Inside the robot's head, one frame holds the camera and both halves of the shell. The datum is the centre of the neck's top face: x left, y back, z up.

- Neck: four M3 threads on a 31 mm circle, at 45 degrees to the axes; 20 mm bore, through which the cables come.
- Stereo camera: 60 x 20 x 16 mm, 35 g. The middle of its back is at y = -67.5, z = 20, and it looks forward and 25 degrees down, to see hands and floor. M3 threads at x = ±15; a USB-C plug, 12.4 x 6.5, enters from behind.
- Face shell: M3 inserts at x = ±14, z = 45, with their seat at y = -62, screwed from behind.
- Rear helmet: M2.5 at x = ±14, y = 30, z = 4.
- A light hangs under the front edge, and its two thin wires come down from above.

The head will hit the floor now and then. 100 robots a year.

The camera's view hangs on one angle, so its seat should be cut in the same piece as the neck's. I mill an L from 7075-T6: an 8 mm floor on the neck and a 6 mm upright at the front, 44 mm wide.

The upright carries a slanted pad for the camera. Its profile is the same all the way across, so a cutter from the side makes the 25 degree face without tilting the work. The hollows over the pad, in front and behind, have a 3.2 mm radius for a 6 mm cutter; between them the upright is only 3.3 mm thick. The corner where the upright stands on the floor has the same radius. A fall on the back of the head, in which the helmet pushes the face shell forward, pulls it open: a sharp corner would start a crack there, and a cutter from the side couldn't make it. A 16 mm square opening behind the camera passes the USB plug.

The floor is 8 mm thick so that the helmet's threads fit into its rear edge and the neck screws' heads can sink over 4 mm of metal. Its rear corners are rounded. One hole continues the neck's bore, and a slot ahead of it lets the light's wires down.

CAD program (CadQuery, mm):

```python
"""Head frame. z counts from the ground under the upright robot: the brief's datum, the neck's top face, lies at z = 1218."""

import math
import cadquery as cq

PITCH = {2: 0.4, 2.5: 0.45, 3: 0.5, 4: 0.7, 5: 0.8, 8: 1.25}
CLEARANCE_HOLE = {2: 2.2, 2.5: 2.7, 3: 3.4, 4: 4.5, 5: 5.5}
COUNTERBORE = {2: 4.2, 2.5: 4.8, 3: 6, 4: 7.5, 5: 9}
NECK_TOP, HEAD_PLATE_T, CAMERA_Y = 1218, 6, -62
COVER_THREAD = 2.5
NECK_CIRCLES = (46, 31)
CAMERA = (60, 20, 16)
CAMERA_TILT = 25
TILT = math.radians(CAMERA_TILT)
CAMERA_SEAT = cq.Plane((0, CAMERA_Y - 5.5, 1238), (1, 0, 0), (0, -math.cos(TILT), -math.sin(TILT)))
CAMERA_HOLES = [(x, 0) for x in (-15, 15)]
HOLLOW_R = 3.2


def on_seat(up, behind=0):
    """The (y, z) of a point on the camera's seat, or behind it."""
    return CAMERA_SEAT.toWorldCoords((0, up, -behind)).toTuple()[1:]


def foot(y, behind):
    """Where a slanted face meets an upright one."""
    return on_seat((on_seat(0, behind)[0] - y) / math.sin(TILT), behind)


def touch(centre, point):
    """Where the straight line to a point leaves the hollow round centre."""
    a, b = point[0] - centre[0], point[1] - centre[1]
    angle = math.atan2(b, a) + math.acos(HOLLOW_R / math.hypot(a, b))
    return centre[0] + HOLLOW_R * math.cos(angle), centre[1] + HOLLOW_R * math.sin(angle)


top, front, back = NECK_TOP + HEAD_PLATE_T + 2, CAMERA_Y, CAMERA_Y + HEAD_PLATE_T
corner_up = (top + HOLLOW_R - on_seat(0, HEAD_PLATE_T + HOLLOW_R)[1]) / math.cos(TILT)
corner = on_seat(corner_up, HEAD_PLATE_T + HOLLOW_R)  # the middle of the hollow between floor and upright
back_bend = on_seat(6, HEAD_PLATE_T + HOLLOW_R)
front_bend = (front - HOLLOW_R, 1257.2)
seat_top = on_seat(CAMERA[1] / 2)

upright = (
    cq.Workplane("YZ")
    .moveTo(back + 5, NECK_TOP)
    .lineTo(back + 5, top)
    .lineTo(corner[0], top)
    .tangentArcPoint(on_seat(corner_up, HEAD_PLATE_T), relative=False)
    .lineTo(*on_seat(6, HEAD_PLATE_T))
    .tangentArcPoint(touch(back_bend, (back, 1254.5)), relative=False)
    .lineTo(back, 1254.5)
    .lineTo(back, 1268)
    .lineTo(front, 1268)
    .lineTo(front, front_bend[1])
    .tangentArcPoint(touch(front_bend, seat_top), relative=False)
    .lineTo(*seat_top)
    .lineTo(*foot(front, 0))
    .lineTo(front, NECK_TOP)
    .close()
    .extrude(22, both=True)
    .edges("|Y and >Z")
    .fillet(6)
)

floor = (
    cq.Workplane("XY")
    .box(44, 30 - front, top - NECK_TOP, centered=(True, False, False))
    .translate((0, front, NECK_TOP))
    .edges("|Z and >Y")
    .fillet(4)
)

neck_bore = cq.Workplane("XY", origin=(0, 0, NECK_TOP)).circle(10).extrude(top - NECK_TOP)
floor_window = (
    cq.Workplane("XY", origin=(0, -35, NECK_TOP))
    .sketch()
    .rect(28, 26)
    .vertices()
    .fillet(6.5)
    .finalize()
    .extrude(top - NECK_TOP)
)
# for a USB-C plug, 12.4 x 6.5
plug_window = (
    cq.Workplane("XZ", origin=(0, back, 1241))
    .sketch()
    .rect(16, 16)
    .vertices()
    .fillet(3.2)
    .finalize()
    .extrude(back - front + 10)
)

frame = upright.union(floor).cut(neck_bore).cut(floor_window).cut(plug_window)

# neck screws, with their heads sunk into the floor
frame = (
    frame.copyWorkplane(cq.Workplane("XY", origin=(0, 0, top)))
    .polarArray(NECK_CIRCLES[1] / 2, 45, 360, 4)
    .cboreHole(CLEARANCE_HOLE[3], COUNTERBORE[3], top - NECK_TOP - 4, top - NECK_TOP)
)

# camera screws
frame = (
    frame.copyWorkplane(cq.Workplane(CAMERA_SEAT))
    .pushPoints(CAMERA_HOLES)
    .hole(CLEARANCE_HOLE[3], HEAD_PLATE_T)
)

# face screws
frame = (
    frame.copyWorkplane(cq.Workplane("XZ", origin=(0, front, 0)))
    .pushPoints([(-14, 1263), (14, 1263)])
    .hole(CLEARANCE_HOLE[3], HEAD_PLATE_T)
)

# helmet: blind threads; the tap drill runs on for two pitches
helmet = [(NECK_TOP + HEAD_PLATE_T / 2 + 1, x) for x in (-14, 14)]
frame = (
    frame.copyWorkplane(cq.Workplane("ZX", origin=(0, 30, 0)))
    .pushPoints(helmet)
    .hole(COVER_THREAD, 5)
    .copyWorkplane(cq.Workplane("ZX", origin=(0, 30, 0)))
    .pushPoints(helmet)
    .hole(COVER_THREAD - PITCH[COVER_THREAD], 5 + 2 * PITCH[COVER_THREAD])
)

result = frame
```
